At the top of a robot's column one plate carries the turning neck and the upper ends of both torso shells. The datum is the neck's axis at the column's top, with -y to the front. The column takes four M5 screws at (±50.1, ±17.3). Below hang a bearing housing, with a 40 mm spigot and four M3 threads on a 47 mm circle at 45°, and a gear motor, with its 12 mm boss at (0, 40) and M3 threads at (±13.4, 39.25) and (±13.4, 54.75). A neck cover above takes 2.9 mm screws from below at (±14, -55) and (±22, 53). Both shells meet the plate 13 mm below the datum: the front one at y = -74, x = ±62, with 4.2 mm screws from inside, the rear one at y = 74, x = ±34, with M4 screws from outside. A hand twists the neck with up to 8 N m. We build 2,000 a year.

Bearing housing and motor share a gear mesh, so their holes belong in one sheet, cut in one laser set-up. I use 2 mm S235, zinc plated.

The shells ask for upright faces at y = ±74. Two flanges bent down give them, and stiffen the plate across its front and rear. They reach 22 mm below the datum, past the screws at 13 mm. The front flange is 140 mm wide for its screws at ±62; the rear one needs only 90 mm, and the plate tapers to it.

The front holes are 4.8 mm clearance, as those screws bite into the shell. The rear ones are 5.4 mm, for clinched M4 nuts, since those screws come from outside.

The spigot's hole is 40.2 mm and centres the housing. The motor boss gets 12.4 mm, and 13.7 mm of steel stays between the two. The 8 N m twist puts only 8/(4 × 0.053) = 38 N on each column screw.

CAD program (CadQuery, mm):

```python
"""Shoulder plate. It closes the column, and carries the neck and the top of both shells."""

import math
import cadquery as cq

SHEET = 2  # frame sheet, bent at a radius of one thickness
CLEAR = {2.2: 2.6, 2.9: 3.4, 3: 3.4, 3.5: 3.9, 4: 4.5, 4.2: 4.8, 5: 5.5, 8: 8.4}  # clearance hole for each screw
CLINCH = {3: (4.2, 6.3, 1.5), 4: (5.4, 7.9, 2), 5: (6.4, 8.7, 2)}  # shank, body and height of the self-clinching nuts
MODULE = 1
PINION_TEETH = 20
COLUMN_PCD, COLUMN_ANGLE = 106, 19  # four M5 at each end; the lower four are undone from above, and column, neck and head lift off as one
COLUMN_SCREWS = [(sx * COLUMN_PCD / 2 * math.cos(math.radians(COLUMN_ANGLE)), sy * COLUMN_PCD / 2 * math.sin(math.radians(COLUMN_ANGLE))) for sx in (-1, 1) for sy in (-1, 1)]
SHOULDER_Z, SHOULDER_Y, SHOULDER_X, SHOULDER_REAR_X = 484, 70, 70, 45
SHELL_Z = 471  # upper screws of the torso shells
CHEST_BOSSES = [(x, SHELL_Z - SHOULDER_Z) for x in (-62, 62)]
BACK_WELLS = [(x, SHELL_Z - SHOULDER_Z) for x in (-34, 34)]
PAN_TEETH = 60
PAN_MOTOR_Y = MODULE * (PAN_TEETH + PINION_TEETH) / 2
PAN_MOTOR_SCREWS = [(x, PAN_MOTOR_Y + y) for x in (-13.42, 13.42) for y in (-0.75, 14.75)]  # the 37 mm gearbox's threads
HOUSING_SPIGOT = 40
HOUSING_PCD = 47
COLLAR_SCREWS = [(s * x, y) for s in (-1, 1) for x, y in ((14, -55), (22, 53))]


def bolt_circle(pcd, count, start):
    return [(pcd / 2 * math.cos(a), pcd / 2 * math.sin(a)) for a in (math.radians(start + 360 * k / count) for k in range(count))]


def flange(y, width, leg, sheet=SHEET):
    """A right-angled bend with its leg. It starts at the middle of an edge, on the face that comes to lie inside."""
    out = math.copysign(1, y)
    c = math.sqrt(0.5)
    return (
        cq.Workplane("YZ")
        .moveTo(y, sheet)
        .threePointArc((y + out * 2 * sheet * c, -sheet + 2 * sheet * c), (y + out * 2 * sheet, -sheet))
        .lineTo(y + out * 2 * sheet, -sheet - leg)
        .lineTo(y + out * sheet, -sheet - leg)
        .lineTo(y + out * sheet, -sheet)
        .threePointArc((y + out * sheet * c, -sheet + sheet * c), (y, 0))
        .close()
        .extrude(width / 2, both=True)
    )


leg = SHOULDER_Z - SHELL_Z + 7
holes = {HOUSING_SPIGOT + 0.2: [(0, 0)], 12.4: [(0, PAN_MOTOR_Y)], CLEAR[5]: COLUMN_SCREWS, CLEAR[3]: bolt_circle(HOUSING_PCD, 4, 45) + PAN_MOTOR_SCREWS + COLLAR_SCREWS}
side = [(SHOULDER_X, -SHOULDER_Y), (SHOULDER_X, 40), (SHOULDER_REAR_X, SHOULDER_Y)]

plate = cq.Workplane("XY").polyline(side + [(-x, y) for x, y in side[::-1]]).close().extrude(SHEET)
for d, spots in holes.items():
    plate = plate.cut(cq.Workplane("XY").pushPoints(spots).circle(d / 2).extrude(SHEET))

plate = plate.union(flange(-SHOULDER_Y, 2 * SHOULDER_X, leg)).union(flange(SHOULDER_Y, 2 * SHOULDER_REAR_X, leg))

chest_holes = cq.Workplane("XZ", origin=(0, -SHOULDER_Y, 0)).pushPoints(CHEST_BOSSES).circle(CLEAR[4.2] / 2).extrude(3 * SHEET)
back_holes = cq.Workplane("XZ", origin=(0, SHOULDER_Y, 0)).pushPoints(BACK_WELLS).circle(CLINCH[4][0] / 2).extrude(-3 * SHEET)

result = plate.cut(chest_holes).cut(back_holes)
```
